A rubber conduit carries a robot's cables and purge air through an iron wall, and its end has to be held there airtight. Design the piece that does this from inside the conduit. Take the wall's open side as datum. The wall is 18 mm thick with a 63 mm bore. The conduit is 64 mm outside with a 4 mm wall. It sticks out 6 mm past the datum and has a 67 mm bead lying on the wall for the first 4 mm. Behind the wall it runs straight for another 37 mm before it bends. The cables inside need 48 mm clear and must not chafe. Pressure stays under 0.3 bar, and the place is dry. Fitting is by hand tools from the open side. We need 300 a year.

The rubber has to be squeezed against the bored wall all round, and the bead kept from slipping back through the hole. A plain sleeve driven into the conduit does both without screws.

Its 57 mm outside leaves 3 mm between sleeve and bore for a 4 mm rubber wall, a squeeze of a quarter. The bore is 51 mm, which clears the 48 mm bundle and leaves a 3 mm wall. The leading end tapers at 17° over 6 mm, from 53.3 mm, so it enters the 56 mm conduit without cutting it. A 64 mm flange, 3 mm thick, stops against the conduit's end. The sleeve reaches 22 mm behind the datum, past the whole wall and still in the straight run.

I turn it from 6061 tube: it is light, doesn't rust, and needs no tooling. The square edges are broken, so the cables don't rub on a sharp corner.

The model, in CadQuery:

```python
"""Conduit sleeve. Driven into the conduit's end, it squeezes the rubber against the bored wall and locks its bead"""

import math
import cadquery as cq

EDGE = 0.5  # lead-in of turned edges
LIP_LEAD = 17  # degrees, on the end that enters the conduit

CHAMBER_WALL = 18
HARNESS_HOLE_D = 64
CONDUIT_WALL = 4
CONDUIT_PAST = 6
CONDUIT_SQUEEZE = 0.5
CONDUIT_BORE = HARNESS_HOLE_D - 2 * CONDUIT_WALL

diameter = CONDUIT_BORE + 2 * CONDUIT_SQUEEZE
bottom = -CHAMBER_WALL - 4
top = CONDUIT_PAST + 3

# the cone that opens the conduit
length = round(diameter / 10)
lip_r = round(diameter - 2 * length * math.tan(math.radians(LIP_LEAD)), 1) / 2

sleeve_r = diameter / 2
flange_r = HARNESS_HOLE_D / 2
bore_r = (CONDUIT_BORE - 5) / 2
lip_edge = min(EDGE, 0.3 * (lip_r - bore_r))  # smaller lead-in on the thin lip

result = (
    cq.Workplane("XZ")
    .polyline([
        (lip_r, bottom),
        (sleeve_r, bottom + length),
        (sleeve_r, CONDUIT_PAST),
        (flange_r - EDGE, CONDUIT_PAST),
        (flange_r, CONDUIT_PAST + EDGE),
        (flange_r, top - EDGE),
        (flange_r - EDGE, top),
        (bore_r + EDGE, top),
        (bore_r, top - EDGE),
        (bore_r, bottom + lip_edge),
        (bore_r + lip_edge, bottom),
    ])
    .close()
    .revolve(360, (0, 0, 0), (0, 1, 0))
)
```
